The upper shell of a round two-button remote also plugs the open end of a retail can, 62 mm inside and 63 mm outside, with two opposite rim slots 2 mm wide and 4 mm deep that must stop it turning. Heights count from the remote's underside: the lower bowl ends at 13.7 with an inside diameter of 60.4 mm, and a 1 mm board at 14.6 is clamped by 1.7 mm screws from below at (±11, 19), while a third at (0, -23) misses it. The buttons are 12 mm across with 13.8 mm flanges whose upper face rests at 20.55, stand 19.3 mm either side of the middle and rise to 23.4; an emitter 5 mm across leaves the rim at +y just below the joint, the whole may be 28 mm high, thumbs press with 5 N, and the yearly need is 200,000.

A shallow dome is stiff under a thumb and draws in one direction, so it is a plain two-plate ABS moulding. It peaks at 23.6, just above the buttons.

For the can, the side is 61.6 mm across at the joint, 0.2 mm a side inside it, and two nibs 1.6 mm wide and 3.4 mm high enter the rim's slots. A lip 1.2 mm deep and just under 60 mm across centres the shell in the bowl; it is cut away where the emitter passes.

The wall is 1.7 mm, because the markings round the buttons are engraved 0.5 mm deep and 1.2 mm must remain. Each button hole is 12.4 mm, in a boss 15 mm across. The flange stops against the boss at 20.0, which leaves 0.35 mm of play under it for a flange at 19.65, so the button can't hold its switch down. Two screw bosses end at 15.6, on the board's upper face, and the third at 14.6, straight on the bowl.

The 1.2 mm sets two heights. On the outer side of each button the floor of the engraved ring is at 21.19, and a stop at 20.9, to suit a flange at 20.55, would leave only 0.3 mm under it. So the stop is at 20.0, and the button's designer is asked to lower the flange by 0.9 mm, to 19.65; left at 20.55, it would hold the switch down. The third screw's pilot hole lies under a marking. Ending at 21 like the other two, it would leave only 0.6 mm, so it ends at 20.3. The tip of its 8 mm screw reaches 20.2, so these screws are bought with no plus tolerance on their length.

The model, in CadQuery:

```python
"""Remote top."""

import math
import cadquery as cq

WALL = 1.3  # the bowl's; this shell's is 0.4 more
DRAFT = 1
SCREW_PILOT = 1.35
BOSS_D = 3.7
SEAM_Z, BOWL_R, TOP_R, TOP_EDGE_Z, TOP_Z = 13.7, 31.5, 30.6, 21, 23.6
DOME_R = (TOP_R ** 2 + (TOP_Z - TOP_EDGE_Z) ** 2) / (2 * (TOP_Z - TOP_EDGE_Z))
BUTTON_X = 19.3
BUTTON_D = 12
BUTTON_RING_D = 13.8
BUTTON_SEAT = 20.0  # leaves 1.2 under the engraved ring on its outer side; the button's flange must come down to 0.35 below it
SWOOSH, SWOOSH_W, ENGRAVED = [(-19.2, -5), (-13.6, -19.5), (3.4, -29.4)], 1.6, 0.5  # a groove for the ramp that curls out from each button
TOP_MARKS = [(-3.4, 5.5, 6.5, 1), (-3.4, 1.5, 8, 2), (-3.4, -7.1, 8, 1.5), (-3.4, -10.8, 6.5, 1), (0, -22, 9, 5.5)]  # x, y, length, width
TOP_DOT = (-3.4, -2.9, 3)
EMITTER_D = 5
REMOTE_SCREWS = [(-11, 19), (11, 19), (0, -23)]
PILOT_ENDS = (21, 21, 20.3)  # the third lies under a marking
REMOTE_BOARD_Z = 14.6
REMOTE_BOARD_T = 1


def peg(at, d, length, draft=DRAFT):
    """A boss, pin or hole of diameter d at the point; it narrows by its draft."""
    tip = d / 2 - abs(length) * math.tan(math.radians(draft))
    return (
        cq.Workplane("XZ", origin=at)
        .polyline([(0, 0), (d / 2, 0), (tip, length), (0, length)])
        .close()
        .revolve(360, (0, 0, 0), (0, 1, 0))
    )


def bore(at, d, length, draft=DRAFT):
    """Like peg, but d is its small end, at the point."""
    return peg(at, d, length, -draft)


def dome(wall=0.0):
    return cq.Workplane(origin=(0, 0, TOP_Z - DOME_R)).sphere(DOME_R - wall, direct=(1, 0, 0))


def top_skin(wall=0.0):
    radius, edge = TOP_R - wall, TOP_EDGE_Z - wall + 0.2 * wall
    floor = SEAM_Z - 3 * bool(wall)
    outline = (
        cq.Workplane()
        .moveTo(0, TOP_Z - wall)
        .radiusArc((radius, edge), DOME_R - wall)
        .lineTo(radius + 0.2, floor)
        .lineTo(0, floor)
        .close()
    )
    section = (
        cq.Sketch()
        .face(outline.val())
        .vertices(cq.selectors.NearestToPointSelector((radius, edge, 0)))
        .fillet(2 - wall)
    )
    return cq.Workplane("XZ").placeSketch(section).revolve(360, (0, 0, 0), (0, 1, 0))


board_top, inner = REMOTE_BOARD_Z + REMOTE_BOARD_T, BOWL_R - WALL - 0.22
top = top_skin().union(peg((0, 0, SEAM_Z), 2 * inner, -1.2, 3))  # lip

# nibs for the can
nib_in, nib_out = TOP_R - 0.5, BOWL_R - 0.05
for s in (-1, 1):
    top = top.union(
        cq.Workplane(origin=(s * (nib_in + nib_out) / 2, 0, SEAM_Z))
        .rect(nib_out - nib_in, 1.6)
        .extrude(3.4, taper=3)
    )

top = top.cut(top_skin(WALL + 0.4))
top = top.cut(
    cq.Workplane(origin=(0, 30, SEAM_Z - 2)).box(EMITTER_D + 1.2, 10, 2, centered=(True, True, False))
)

for s in (-1, 1):
    top = top.union(bore((s * BUTTON_X, 0, BUTTON_SEAT), BUTTON_D + 3, 3).intersect(top_skin(WALL / 2)))
    top = top.cut(peg((s * BUTTON_X, 0, BUTTON_SEAT - 2), BUTTON_D + 0.4, 6, 0))

for (x, y), foot, end in zip(REMOTE_SCREWS, (board_top, board_top, REMOTE_BOARD_Z), PILOT_ENDS):
    top = top.union(bore((x, y, foot), BOSS_D + 0.3, 9).intersect(top_skin(WALL / 2)))
    top = top.cut(peg((x, y, foot), SCREW_PILOT, end - foot, 0))

marks = (
    cq.Workplane(origin=(0, 0, TOP_EDGE_Z - 1))
    .pushPoints([(-BUTTON_X, 0), (BUTTON_X, 0)])
    .circle(BUTTON_RING_D / 2)
    .extrude(5)
)
for s in (-1, 1):
    start, middle, end = [(s * x, s * y) for x, y in SWOOSH]
    marks = marks.moveTo(*start).threePointArc(middle, end).offset2D(SWOOSH_W / 2).extrude(5)
for x, y, length, width in TOP_MARKS:
    marks = marks.moveTo(x, y).rect(length, width).extrude(5)
marks = marks.moveTo(*TOP_DOT[:2]).circle(TOP_DOT[2] / 2).extrude(5)

result = top.cut(marks.cut(dome(ENGRAVED)))
```
